A fixed cover keeps laser dust out of a linear stage. The carriage passes round it: one half runs below, the table above. Mm; x and y from the stage's centre, z up from its underside.
- Carriage: lower half's top at z 89, table's underside at z 105, inner sides at x ±255. It must never rub in normal use.
- Front end plate: y −550 to −530, seat at z 96, 505.4 wide.
- Rear end plate: y 530 to 550, seat at z 90.3, 493 wide, widening to 505.4 above z 96.
- Both plates: M4 threads at x 0 and ±215, y ±540.
- Dust bands: standing along both sides, inner faces at x ±246.5, upper edges at z 92. The cover must overlap them.
- Slippery tape, 0.5 thick, goes underneath in case someone leans on it.
- Service: it comes out to the rear while the table stays on, loaded.
- 60 a year.

Sag is the problem. The cover spans 1,080 mm between its end screws, and with the tape on it has 0.8 mm to the carriage below. A plain 3 mm aluminium sheet with free ends would sag about 9 mm.

So I mill it from 6061 plate and leave five lengthwise ribs, 30 mm wide, under a 3 mm skin. The section is then 11.7 mm deep. Its 2,860 mm² weighs 76 N/m and its second moment is 33,400 mm⁴, which gives 5 × 0.076 × 1,080⁴/(384 × 69,000 × 33,400) = 0.6 mm with free ends. The end screws reduce that. Stress relief before the ribs are finished keeps the long plate flat.

The outer ribs end at x ±246.3, 0.2 mm inside the bands, and overlap them by 1.7 mm.

At the front the ribs stop 0.5 mm short of the end plate. At the rear they run through over the deeper seat. The table is 3 mm above, so the cover can be lifted 1 mm, for the tape to clear that seat, and slid out.

The model, in OpenSCAD:

```openscad
// Cover.

$fn = 96;
eps = 0.01;

// n places about zero.
function row(n, pitch) = [for (k = [0 : n - 1]) (k - (n - 1) / 2) * pitch];

CLEAR_4 = 4.5;
LENGTH = 1100;
END_T = 20;
END_Y = LENGTH / 2 - END_T;
LIP_X = 246.3;
COVER_X = 252.5;
COVER_Z = 102;
COVER_SEAT = 96;
COVER_CHAMFER = 2;
COVER_SCREWS = [for (s = [-1, 1], x = row(3, 215)) [x, s * (END_Y + END_T / 2)]];
RIB_Z = 90.3;
RIB_Y = END_Y - 0.5;
RIB_W = 30;
SKIN = 3;
PANEL_W = (2 * LIP_X - 5 * RIB_W) / 4;
PANEL_L = 2 * (RIB_Y - RIB_W);
PANEL_R = 10;
PANEL_XS = row(4, PANEL_W + RIB_W);

module plate() {
    rotate([90, 0, 0])
        linear_extrude(LENGTH, center = true)
            polygon([
                [-COVER_X, COVER_SEAT],
                [COVER_X, COVER_SEAT],
                [COVER_X, COVER_Z - COVER_CHAMFER],
                [COVER_X - COVER_CHAMFER, COVER_Z],
                [-COVER_X + COVER_CHAMFER, COVER_Z],
                [-COVER_X, COVER_Z - COVER_CHAMFER]
            ]);
}

module panel() {
    linear_extrude(COVER_Z - SKIN - RIB_Z + eps)
        offset(r = PANEL_R)
            square([PANEL_W - 2 * PANEL_R, PANEL_L - 2 * PANEL_R], center = true);
}

module cover() {
    difference() {
        union() {
            plate();
            // five ribs against sag
            translate([-LIP_X, -RIB_Y, RIB_Z])
                cube([2 * LIP_X, RIB_Y + LENGTH / 2, COVER_SEAT - RIB_Z + eps]);
        }
        for (x = PANEL_XS)
            translate([x, 0, RIB_Z - eps])
                panel();
        for (p = COVER_SCREWS)
            translate([p[0], p[1], RIB_Z - 1])
                cylinder(h = COVER_Z - RIB_Z + 2, r = CLEAR_4 / 2);
    }
}

cover();
```
